A roller at the bend of a conveyor belt turns on two 6302 bearings round a standing axle, which is the part wanted, 150 times a year. From the roller's middle, the bearings (bore 15, width 13, inner ring 23.6 mm outside) sit at 241 to 254 mm on either side, pressed into the tube. The axle rests in blind bores of 13 mm, 8 deep, in two frame plates whose faces stand at 260. Next to each bearing a dust shield with a 12.8 mm bore is pressed on; it must stay off the bearing and end at 258. The tube's bore between the bearings is 36 mm. The belt loads the roller with 260 N, or 520 N when set twice too tight. Errors in length and warming up must not squeeze the bearings.

The load always points the same way and the axle stands still, so the inner rings may slide on it. That answers the squeezing: each ring has 0.3 mm toward its collar and 0.5 mm toward the shield.

It is turned from free-cutting steel bar and zinc-plated. Overall length is 535 mm, 0.5 mm short of each bore's floor. The seats are 14.99 mm after plating. Zinc of 5 to 8 µm adds 0.010 to 0.016 mm to the diameter, so they are turned that much smaller; turned to 14.99 mm, they would end at 15.00 mm or more, and the rings would stick. The collars are 21 mm, less than the ring's 23.6, so they touch only the inner ring, and they run out over 4 mm into an 18 mm middle.

The ends are 12.9 mm, which slides into the 13 mm bores and grips the 12.8 mm shields. The step at 254.5 mm stops each shield clear of its bearing.

Strength isn't the limit. With 520 N, each end carries 260 N about 16.5 mm from the middle of its bearing; 4,290 N·mm on 331 mm³ gives 13 MPa. Both ends are alike, so it goes in either way round.

CAD program (FreeCAD, mm):

```python
"""Knee axle."""

import FreeCAD as App
import Part
from FreeCAD import Vector

PLATE_IN = 260
B6302 = (15, 42, 13, 23.6)
ROLLER_SEAT_Y = 241
AXLE_COLLAR, COLLAR_RUN_OUT = (21, 8), 4  # the shoulder for a 6302: diameter and width
RING_PLAY = (0.3, 0.5)  # each inner ring slides on the axle: its room toward the collar, and toward the shield
AXLE_D = 18
SPIGOT_D = 12.9
KNEE_SOCKET = 8
END_PLAY = 0.5
TIGHT = 0.01
KNEE_AXLE_END = PLATE_IN + KNEE_SOCKET - END_PLAY
SHIELD_Y = ROLLER_SEAT_Y + B6302[2] + RING_PLAY[1]


def turned(profile):
    """A body of revolution about z, from radii and heights."""
    points = [Vector(r, 0, z) for r, z in profile]
    half = Part.Face(Part.makePolygon(points + points[:1]))
    return half.revolve(Vector(0, 0, 0), Vector(0, 0, 1), 360)


def both_ends(half):
    """A turned profile that is the same at both ends."""
    return [*half, *((r, -z) for r, z in reversed(half))]


def axle_profile(end):
    """The load stands still on the inner rings, so they slide on their seats: neither length errors nor warmth can preload the balls."""
    seat = (B6302[0] - TIGHT) / 2  # shaft seat 6302, g6
    spigot, collar, shoulder = SPIGOT_D / 2, AXLE_COLLAR[0] / 2, ROLLER_SEAT_Y - RING_PLAY[0]
    return both_ends([(0, end), (spigot - 0.5, end), (spigot, end - 0.5), (spigot, SHIELD_Y), (seat - 0.1, SHIELD_Y), (seat, SHIELD_Y - RING_PLAY[1]),
                      (seat, shoulder), (collar, shoulder), (collar, shoulder - AXLE_COLLAR[1]), (AXLE_D / 2, shoulder - AXLE_COLLAR[1] - COLLAR_RUN_OUT)])


result = turned(axle_profile(KNEE_AXLE_END))
Part.show(result)
```
